The nose of a ship's tracking ball holds four flat windows square to the line of sight. Sizes are from the ball's centre, seen from the front. The frame's seam face lies 96 ahead. It has a cord seal 119 to either side and at radius 149, M4 threads at radius 157 (seven about the top and seven about the bottom, 16.7° apart), and 4 mm dowels at 98.35° and 261.65°. Window rings 10 high seat 120 ahead: 122 across at (60, −52), 88 at (−55, −32), 86 at (69, 71) and 42 at (−26, 50). M2.5 screws hold them from inside, on circles 8.4 smaller: six to a ring, three to the smallest, evenly spaced from 30°. Lenses end at 107. The yoke leaves radius 199, and 129 to either side. Pressure inside reaches 0.3 bar; spray must drain from the windows up to 45° of tilt. Forty a year must pay for the tooling.

A deep, thin, hollow form at 40 a year suits sand casting in A356, milled at the seam and wells. The skin is 6 mm at radius 192.5, which leaves 6.5 mm to the yoke. The flat sides start 126 out, 3 mm clear, and have 1.2° of draft.

Flat windows in a round nose lie in wells. Each well's floor runs from 111 to 120 ahead, 4 mm in front of the lenses, and its 9 mm takes the ring's screws with their heads sunk 2 mm. The openings are 19 mm smaller than the wells.

Wells hold water, so each has a way out level with its ring's face. The 88 and 86 wells drain by 6 mm holes to the flat sides, falling outward and aft. The 42 well has a 3 mm slot into the 88 one. The largest spills over its rim, which at its lowest stands less than 2 mm above the ring.

At 0.3 bar the seal's area of 0.062 m² gives 1.9 kN, about 134 N for each of the fourteen screws. The inside is black against stray light.

The model, in CadQuery:

```python
"""Front shell."""

import math
import cadquery as cq

BREAK = 0.5  # chamfer of turned edges, and of the cut edges that a hand meets
GASKET_SET = 1.2
DRAFT = 1.2
CLEARANCE = {2.5: 2.9, 3: 3.4, 4: 4.5, 5: 5.5, 6: 6.6, 8: 9}
COUNTERBORE = {2.5: 5.5, 3: 6.2, 4: 8, 5: 9.5, 6: 11, 8: 15}
BALL_R, BALL_SIDE, BALL_SEAM, WALL = 192.5, 126, 96, 6
RIM_R = 144
SHELL_RIM_X = 116
RIM_CORNER = 12
SHELL_SCREW_R, SHELL_SCREW_STEP, SHELL_SCREWS_A_ROW = 157, 16.7, 7
SHELL_SCREW_D, SHELL_SCREW_GRIP, SHELL_SCREW_SUNK, SHELL_SCREW_RISE = 4, 5, 10, 7
SHELL_DOWEL_D, SHELL_DOWEL_PROUD = 4, 4
WINDOWS = {"Thermal": (60, -52, 122), "Receiver": (-55, -32, 88), "Daylight": (69, 71, 86), "Transmitter": (-26, 50, 42)}  # x, y, diameter
WELL_FLOOR, WELL_BACK, WELL_WALL = 120, 111, 7
WEB_POCKET_AT, WEB_POCKET_D = (14, 24), 38  # cores out the web between the wells
WELL_DRAINS, WELL_DRAIN_D, WELL_DRAIN_AT, WELL_DRAIN_DOWN, WELL_DRAIN_AFT = {"Receiver": -1, "Daylight": 1}, 6, 38, 5, 15  # side; bore; degrees from the well's bottom; falls
WELL_SLOT_D, WELL_SLOT_W, WELL_SLOT_REACH, DRAIN_WALL = 38, 3, 12.5, 5
WEDGE_AT, WEDGE_D = (114, 48), 16  # fills the nook between the daylight well, its drain's rib and the side, where sand would not stand
PANE_T = 6
RETAINER_LIP = 1.6
RETAINER_SCREW_D, RETAINER_SCREW_GRIP = 2.5, 7
RETAINER_SCREW_IN = 4.2
APERTURE_IN = 9.5
RETAINER_H = PANE_T + 2 * GASKET_SET + RETAINER_LIP
RETAINER_FACE = WELL_FLOOR + RETAINER_H


def polar(radius, degrees):
    return radius * math.cos(math.radians(degrees)), radius * math.sin(math.radians(degrees))


def leg(hypotenuse, other):
    return math.sqrt(hypotenuse**2 - other**2)


def level(z, x=0, y=0):
    return cq.Workplane("XY", origin=(x, y, z))


SHELL_ANGLES = [row + SHELL_SCREW_STEP * (k - SHELL_SCREWS_A_ROW // 2) for row in (90, 270) for k in range(SHELL_SCREWS_A_ROW)]


def well_drain(window, side):
    """It is drilled from the shell's flat side, and breaks into the well level with the retainer's face."""
    x, y, d = WINDOWS[window]
    dx, dy = polar(d / 2, side * WELL_DRAIN_AT - 90)
    inlet = cq.Vector(x + dx, y + dy, RETAINER_FACE + WELL_DRAIN_D / 2)
    fall = cq.Vector(side, -math.tan(math.radians(WELL_DRAIN_DOWN)), -math.tan(math.radians(WELL_DRAIN_AFT)))
    run = fall * (BALL_SIDE - side * inlet.x)
    outlet = inlet + run
    depth = round(run.Length + WELL_DRAIN_D * 0.7)
    return outlet, outlet - fall.normalized() * depth


def slot_centre(window, toward):
    """Of the half of the slot that is cut from this well."""
    here, there = (cq.Vector(*WINDOWS[name][:2]) for name in (window, toward))
    return here + (there - here).normalized() * (WINDOWS[window][2] / 2 + WELL_SLOT_REACH - WELL_SLOT_D / 2)


WELL_DRAIN_HOLES = [well_drain(window, side) for window, side in WELL_DRAINS.items()]
WELL_SLOTS = {"Transmitter": slot_centre("Transmitter", "Receiver"), "Receiver": slot_centre("Receiver", "Transmitter")}


def slot(start, end, width, z, height):
    """An upright slot whose round ends are centred over two points."""
    run = cq.Vector(end.x - start.x, end.y - start.y, 0)
    middle = ((start.x + end.x) / 2, (start.y + end.y) / 2, z)
    return cq.Workplane(cq.Plane(origin=middle, xDir=run, normal=(0, 0, 1))).slot2D(run.Length + width, width).extrude(height)


def zone(radius, half_width):
    """The slice of a ball between two planes square to X."""
    edge = leg(radius, half_width)
    return (
        cq.Workplane("XY")
        .moveTo(-half_width, 0)
        .lineTo(-half_width, edge)
        .threePointArc((0, radius), (half_width, edge))
        .lineTo(half_width, 0)
        .close()
        .revolve(360, (0, 0, 0), (1, 0, 0))
    )


def shell_body():
    """The solid cap of the ball that the shell is cast as; its flat sides have draft."""
    sides = level(BALL_SEAM - 4).rect(2 * BALL_SIDE, 3 * BALL_R).extrude(BALL_R, taper=DRAFT)
    top = level(BALL_SEAM).rect(3 * BALL_R, 3 * BALL_R).extrude(BALL_R)
    return zone(BALL_R, BALL_SIDE + 4).intersect(sides).intersect(top)


def break_shell_edges(shell):
    """Chamfers the rim of the shell, and the mouth of each well and counterbore in its skin."""
    skin = max(shell.faces("%SPHERE").vals(), key=lambda face: face.Area())
    rim = shell.faces("<Z").val().outerWire()
    edges = [edge for wire in (rim, *skin.innerWires()) for edge in wire.Edges()]
    return shell.newObject(edges).chamfer(BREAK)


def shell_room():
    outline = (
        level(BALL_SEAM - 5)
        .circle(RIM_R)
        .extrude(BALL_R)
        .intersect(cq.Workplane("XY").box(2 * SHELL_RIM_X, 3 * RIM_R, 4 * BALL_R))
        .edges("|Z")
        .fillet(RIM_CORNER)
    )
    return zone(BALL_R - WALL, BALL_SIDE).intersect(outline)


def front_shell_room():
    corners = [WINDOWS[name][:2] for name in ("Thermal", "Daylight", "Transmitter", "Receiver")]
    metal = level(WELL_BACK).polyline(corners).close().extrude(BALL_R)
    for x, y, d in WINDOWS.values():
        metal = metal.union(level(WELL_BACK, x, y).circle(d / 2 + WELL_WALL).extrude(BALL_R))
    for centre in WELL_SLOTS.values():
        metal = metal.union(level(WELL_BACK, centre.x, centre.y).circle(WELL_SLOT_D / 2 + DRAIN_WALL).extrude(BALL_R))
    for outlet, inlet in WELL_DRAIN_HOLES:  # a rib round each drain
        metal = metal.union(slot(outlet, inlet, WELL_DRAIN_D + 2 * DRAIN_WALL, WELL_BACK, BALL_R))
    metal = metal.union(level(WELL_BACK, *WEDGE_AT).circle(WEDGE_D / 2).extrude(BALL_R))
    metal = metal.cut(level(WELL_BACK, *WEB_POCKET_AT).circle(WEB_POCKET_D / 2).extrude(BALL_R))
    return shell_room().cut(metal)


part = shell_body().cut(front_shell_room())

for x, y, d in WINDOWS.values():
    part = part.cut(level(WELL_FLOOR, x, y).circle(d / 2).extrude(BALL_R))
    part = part.cut(level(WELL_BACK - 1, x, y).circle(d / 2 - APERTURE_IN).extrude(WELL_FLOOR - WELL_BACK + 2))

for name, end in WELL_SLOTS.items():
    part = part.cut(slot(cq.Vector(*WINDOWS[name][:2]), end, WELL_SLOT_D, RETAINER_FACE, WELL_SLOT_W))

# Shell screws
head_room = SHELL_SCREW_SUNK + SHELL_SCREW_RISE
part = (
    part.copyWorkplane(level(BALL_SEAM + SHELL_SCREW_GRIP + head_room))
    .pushPoints([polar(SHELL_SCREW_R, a) for a in SHELL_ANGLES])
    .cboreHole(CLEARANCE[SHELL_SCREW_D], COUNTERBORE[SHELL_SCREW_D], head_room)
)

# Shell dowels, sliding in reamed blind holes
ream_r, drill_r, ream_depth = (SHELL_DOWEL_D + 0.1) / 2, (SHELL_DOWEL_D - 0.1) / 2, SHELL_DOWEL_PROUD + 1
dowel_hole = (
    cq.Workplane("XZ")
    .polyline([
        (0, -0.01),
        (ream_r, -0.01),
        (ream_r, ream_depth),
        (drill_r, ream_depth),
        (drill_r, ream_depth + 1),
        (0, ream_depth + 1 + 0.6 * drill_r),
    ])
    .close()
    .revolve(360, (0, 0, 0), (0, 1, 0))
)
for angle in (90 + SHELL_SCREW_STEP / 2, 270 - SHELL_SCREW_STEP / 2):
    part = part.cut(dowel_hole.translate((*polar(SHELL_SCREW_R, angle), BALL_SEAM)))

# Retainer screws, with their heads sunk in the back of each well
for x, y, d in WINDOWS.values():
    places = level(WELL_BACK - 1, x, y).polarArray(d / 2 - RETAINER_SCREW_IN, 30, 360, 6 if d > 50 else 3)
    part = part.cut(places.circle(CLEARANCE[RETAINER_SCREW_D] / 2).extrude(WELL_FLOOR - WELL_BACK + 2))
    part = part.cut(places.circle(COUNTERBORE[RETAINER_SCREW_D] / 2).extrude(WELL_FLOOR - WELL_BACK - RETAINER_SCREW_GRIP + 1))

# Well drains
for outlet, inlet in WELL_DRAIN_HOLES:
    run = outlet - inlet
    part = part.cut(cq.Workplane(cq.Plane(origin=inlet, normal=run)).circle(WELL_DRAIN_D / 2).extrude(run.Length + 1))

result = break_shell_edges(part)
```
